A swinging bolt, which pulls with 2.45 kN, hinges on this pin in a forked lug of unhardened steel. Taking the middle of the fork as datum, the slot's faces are 4 mm either side and the lug's outer faces 7.3 mm, with a 5 mm hole straight through both cheeks; the bolt's eye is 7.6 mm thick, has a 5.1 mm hole and must turn freely. The pin goes in from one side only and must not work out under pipe vibration; 40,000 are needed a year, for use outdoors.

The pin has to grip the lug and yet let the eye turn, so only one end is made to hold. It is plain, 4.9 mm across, except for the last 4 mm, where a rolled knurl stands 5.1 mm across. Driven into the 5 mm hole, the knurl bites one cheek and ends at the slot, clear of the eye. No clip or riveting is needed.

I cut it from 420 stainless wire, form the chamfered blank in one blow and roll the knurl on it, then harden it to 35 HRC so the knurl marks the softer lug and not itself. The load shears it in two places: 2,450 / (2 x 18.9) = 65 MPa.

At 16 mm long it stands 0.7 mm proud on each side, where a punch can reach it. Chamfers of 0.5 mm at the ends lead it in.

The model, in FreeCAD:

```python
"""Pivot pin."""

import FreeCAD as App
import Part
from FreeCAD import Vector

pin_hole_d = 5
pin_d, pin_l, knurl_d, knurl_l = pin_hole_d - 0.1, 16, pin_hole_d + 0.1, 4


def pin_outline():
    """Half the pivot pin, from its plain end to its knurled one."""
    r, k, z = pin_d / 2, knurl_d / 2, pin_l / 2
    return [(0, -z), (r - 0.5, -z), (r, 0.5 - z), (r, z - knurl_l), (k, z - knurl_l + 0.3), (k, z - 0.5), (k - 0.5, z), (0, z)]


points = [Vector(x, 0, z) for x, z in pin_outline()]
profile = Part.Face(Part.makePolygon(points + points[:1]))
result = profile.revolve(Vector(0, 0, 0), Vector(0, 0, 1), 360)
Part.show(result)
```
